An idler pulley between two V-belts must float to where both are taut. This arm carries it.

Heights start at the pin's seat on the drill's head, a faced spot 25 mm wide that lies about 2 mm below the rough top round it. The arm turns with a vertical steel pin that stands in the head; the pin's upper end is knurled, 12.02 mm thick and 17 mm long, and is to be pressed in. A sheet tray lies over the head with its top at 4.8 mm and a 27 mm hole round the pin. The pulley's axis is 63 mm from the pin's. Its underside is at 19 mm, with a 27 mm hole up its middle. The pulley's stud has an M12 end 19 mm long, the upper 3 mm a relief and the other 16 mm thread, and a hexagon of 18 mm that seats at 27 mm; it is tightened to 40 N m.

Belt pull tilts the stud with about 9 N m. Warm, dusty air. 10,000 a year.

Between tray and pulley there are only 14.2 mm, so the arm is a flat bar, 10 mm thick and 26 mm wide, from 7 to 17 mm up. That leaves 2 mm under the pulley. The 9 N m bends it with 9,000 / (26 x 10² / 6) = 21 MPa.

Both joints need more length than that. A hub reaches down 7 mm through the tray's hole to the head, so the pressed pin is held over 17 mm. At the other end a 22 mm boss rises inside the pulley's hole to 27 mm, which takes all 16 mm of the stud's thread and gives a faced seat for its hexagon.

These bosses have walls of only about 5 mm round a press fit and a hard-tightened thread. Grey iron could crack there, so I use ductile iron. Sand casting forms bar, hub and boss together. Only the end faces and the two holes are machined.

The model, in FreeCAD:

```python
"""Swing arm."""

import math

import FreeCAD as App
import Part
from FreeCAD import Vector

Z = Vector(0, 0, 1)
DRAFT = 2
BLEND = 2
LEAD_IN = 0.5
HEAD_Z = 602
HEAD_H = 124
ARM_Z = 733
ARM_L = 63
ARM_W = 26
ARM_T = 10
ARM_HUB, ARM_HOLE = ARM_Z - HEAD_Z - HEAD_H, 12
ARM_BOSS_D = 22
ARM_BOSS_H = 20
ARM_BOSS_R = 1.5


def drill(part, start, way, d, depth):
    return part.cut(Part.makeCylinder(d / 2, depth, start, way))


def bore(part, mouth, way, d, depth):
    """A fitting hole with a lead-in."""
    part = drill(part, mouth, way, d, depth)
    return part.cut(Part.makeCone(d / 2 + LEAD_IN, d / 2 - LEAD_IN, 2 * LEAD_IN, mouth, way))


def cast_boss(part, root, way, d, length, r=BLEND):
    """A drafted boss with a fillet round its root."""
    tip = d / 2 - length * math.tan(math.radians(DRAFT))
    part = part.fuse(Part.makeCone(d / 2, tip, length, root, way)).removeSplitter()
    corner = [
        e for e in part.Edges
        if isinstance(e.Curve, Part.Circle)
        and abs(e.Curve.Radius - d / 2) < 1e-4
        and e.Curve.Center.distanceToPoint(root) < 1e-4
    ]
    return part.makeFillet(r, corner)


def slot(r, z):
    """The outline of the arm at height z, with ends of radius r."""
    a, b = Vector(0, r, z), Vector(0, -r, z)
    c, d = Vector(ARM_L, -r, z), Vector(ARM_L, r, z)
    return Part.Wire([
        Part.Arc(a, Vector(-r, 0, z), b).toShape(),
        Part.LineSegment(b, c).toShape(),
        Part.Arc(c, Vector(ARM_L + r, 0, z), d).toShape(),
        Part.LineSegment(d, a).toShape(),
    ])


def arm_casting(stock=0):
    """Its hub reaches down through the tray to the head. Origin: the pivot, under the arm; stock lies on hub and boss."""
    top_r = ARM_W / 2 - ARM_T * math.tan(math.radians(DRAFT))
    arm = Part.makeLoft([slot(ARM_W / 2, 0), slot(top_r, ARM_T)], True, True)
    arm = cast_boss(arm, Vector(0, 0, 0), -Z, ARM_W - 2 * BLEND - 0.5, ARM_HUB + stock)
    return cast_boss(arm, Vector(ARM_L, 0, ARM_T), Z, ARM_BOSS_D, ARM_BOSS_H - ARM_T + stock, ARM_BOSS_R)


arm = arm_casting()
arm = bore(arm, Vector(0, 0, -ARM_HUB), Z, ARM_HOLE, ARM_HUB + ARM_T)
arm = drill(arm, Vector(ARM_L, 0, 0), Z, 12, ARM_BOSS_H)

result = arm
Part.show(result)
```
